- Carries and insulates the winding of a brake magnet in an electric hoist.
- It sits in a ring groove of a steel yoke: 44 mm inside, 63 mm outside, 15 mm deep from the pole face.
- A steel armature closes to the pole face, so nothing may stand proud of it. Potting resin fills what is left of the groove.
- Two leads of 0.25 mm² leave through a 6 mm hole in the groove's floor, 26.75 mm from the axis. The steel there is 4 mm thick.
- The winding is estimated at 5,000 turns of 0.112 mm wire, and needs a space about 12 mm long and 7.3 mm deep.
- 180 V DC at 0.1 A, so 18 W of heat; insulation class F.
- Quantity: 2,000 a year.

Every tenth of a millimetre of plastic is taken from the copper, so the walls are as thin as I care to mould them: 1.1 mm, easing to 0.9 with their draft. That leaves 12 mm between the flanges. PBT with 30% glass insulates, stays stiff in the coil's heat and fills such walls. Injection moulding pays at 2,000 a year.

The bobbin has 0.1 mm of play a side in the groove. Its front flange starts 0.8 mm below the pole face, so that the resin covers it and the armature can't touch it.

Two slides form the space between the flanges, whose inner faces slope by 1.5 degrees to release them. A flat takes 0.6 mm off the rim, and the gate's scar stays clear of the steel there.

A spout 5.8 mm across runs through the yoke's back. Its bore of 3.8 mm opens into the winding space, so the leads never touch the edge of the steel hole.

The part in CadQuery (millimetres):

```python
"""Coil bobbin. z = 0 is the yoke's pole face; a spout takes the leads through the yoke's back."""

import math
import cadquery as cq

DRAFT = 1
YOKE_L = 19
YOKE_DEPTH = 15
COIL_ROOM = (44, 63)
BOBBIN_ROOT, BOBBIN_FLAT = 0.5, 0.6  # the radius under its flanges, and the flat that keeps its gate's scar off the yoke
BOBBIN_WALL = 1.1
BOBBIN_PLAY = 0.2
BOBBIN_SUNK = 0.8
LEADS_HOLE = 6
YOKE_OUTLET_ANGLE = 45


def polar(radius, angle, centre=(0, 0)):
    return centre[0] + radius * math.cos(math.radians(angle)), centre[1] + radius * math.sin(math.radians(angle))


def lean(depth, angle=DRAFT):
    return abs(depth) * math.tan(math.radians(angle))


YOKE_OUTLET = (*polar(sum(COIL_ROOM) / 4, YOKE_OUTLET_ANGLE), YOKE_DEPTH)  # for the leads
BOBBIN_BORE, BOBBIN_D = COIL_ROOM[0] + BOBBIN_PLAY, COIL_ROOM[1] - BOBBIN_PLAY
COIL_BORE, COIL_Z = BOBBIN_BORE + 2 * BOBBIN_WALL, (BOBBIN_SUNK + BOBBIN_WALL, YOKE_DEPTH - BOBBIN_WALL)


def bobbin_spool():
    (near, far), thinner = COIL_Z, lean((BOBBIN_D - COIL_BORE) / 2, 1.5 * DRAFT)
    profile = [
        (BOBBIN_BORE / 2 + lean(YOKE_DEPTH, 0.6), BOBBIN_SUNK),
        (BOBBIN_D / 2, BOBBIN_SUNK),
        (BOBBIN_D / 2, near - thinner),
        (COIL_BORE / 2, near),
        (COIL_BORE / 2, far),
        (BOBBIN_D / 2, far + thinner),
        (BOBBIN_D / 2, YOKE_DEPTH),
        (BOBBIN_BORE / 2, YOKE_DEPTH),
    ]
    flat = (
        cq.Workplane("XY")
        .box(2 * BOBBIN_D, BOBBIN_D, YOKE_L, centered=(True, False, False))
        .translate((0, BOBBIN_FLAT - 1.5 * BOBBIN_D, 0))
    )
    return (
        cq.Workplane("XZ")
        .polyline(profile)
        .close()
        .revolve(360, (0, 0, 0), (0, 1, 0))
        .edges("%CIRCLE")
        .edges(cq.selectors.RadiusNthSelector(2))  # the roots of the flanges
        .fillet(BOBBIN_ROOT)
        .cut(flat)
    )


spout = YOKE_L - YOKE_DEPTH
result = (
    bobbin_spool()
    .union(
        cq.Workplane("XY", origin=YOKE_OUTLET)
        .circle((LEADS_HOLE - BOBBIN_PLAY) / 2)
        .extrude(spout, taper=DRAFT)
    )
    .faces(">Z")
    .workplane(centerOption="CenterOfMass")
    .circle(LEADS_HOLE / 2 - BOBBIN_WALL)
    .cutBlind(-(spout + BOBBIN_WALL), taper=DRAFT)
)
```
